Camera gimbals bolt under this carrier, which slides below a drone on two rails. Origin at the carrier's centre, x across the rails.

- The gimbal has four M3 screws on a 20 mm square, and a cable bundle up to 12 mm thick that goes up through the middle.
- Two rail clamps sit on top, with M3 threads at x = ±44.5, y = 0. Each has a flat foot 9.4 mm across.
- Camera and gimbal weigh 0.5 kg. At 3 g they pull down with 15 N.
- Keep it as light and as thin as the load allows, since it takes height from the camera.
- Up to 120 mm across the rails and 45 mm along them.
- 4,000 a year, no money for press tools, no carbon or glass laminate.

The load is small and the span is 89 mm, so 1 mm sheet is enough if it is strong. I rout it from 7075-T6 and anodise it; that needs no press tool.

The middle is 45 × 34 mm, which leaves over 5 mm of metal outside the gimbal's 3.2 mm holes. From there two arms, 23 mm wide, reach out to the clamps, for 106 mm in all. A 15 mm hole in the centre passes the cable bundle.

Each arm has a 13.5 mm opening at x = ±26, and that is the weakest place. Half the load, 7.5 N, acts about 20 mm from it, on some 9.8 mm of width: 150 / (9.8 × 1² / 6) = 92 MPa. That is under a quarter of the alloy's yield strength. The corners where arms and middle meet are rounded to 1.2 mm.

The model, in build123d:

```python
"""Cross plate. Carries the camera gimbal."""

from build123d import *

CLEAR_M3 = 3.2
CARRIER_T = 1
ROUTER_R = 1.2  # inside corners of routed plates
RAIL_X = 33.5
CLAMP_POST_X = 11
POST_X = RAIL_X + CLAMP_POST_X
CROSS_PLATE = (106, 23)
CROSS_MIDDLE = (45, 34)
CROSS_BORE, CROSS_SIDE_BORE, CROSS_SIDE_X, CROSS_SQUARE = 15, 13.5, 26, 20  # the standard 20 x 20 M3 square
SIDES = (1, -1)


def corners(sketch, *points):
    return [sketch.vertices().sort_by_distance((*p, 0))[0] for p in points]


def mirrored(points):
    return [(side * x, y) for x, y in points for side in SIDES]


with BuildPart() as plate:
    with BuildSketch() as outline:
        RectangleRounded(*CROSS_PLATE, 4)
        RectangleRounded(*CROSS_MIDDLE, 4)
        fillet(corners(outline, *mirrored([(CROSS_MIDDLE[0] / 2, s * CROSS_PLATE[1] / 2) for s in SIDES])), ROUTER_R)
        Circle(CROSS_BORE / 2, mode=Mode.SUBTRACT)
        with GridLocations(2 * CROSS_SIDE_X, 0, 2, 1):
            Circle(CROSS_SIDE_BORE / 2, mode=Mode.SUBTRACT)
        with GridLocations(CROSS_SQUARE, CROSS_SQUARE, 2, 2):
            Circle(CLEAR_M3 / 2, mode=Mode.SUBTRACT)
        with GridLocations(2 * POST_X, 0, 2, 1):
            Circle(CLEAR_M3 / 2, mode=Mode.SUBTRACT)
    extrude(amount=CARRIER_T)

result = plate.part
```
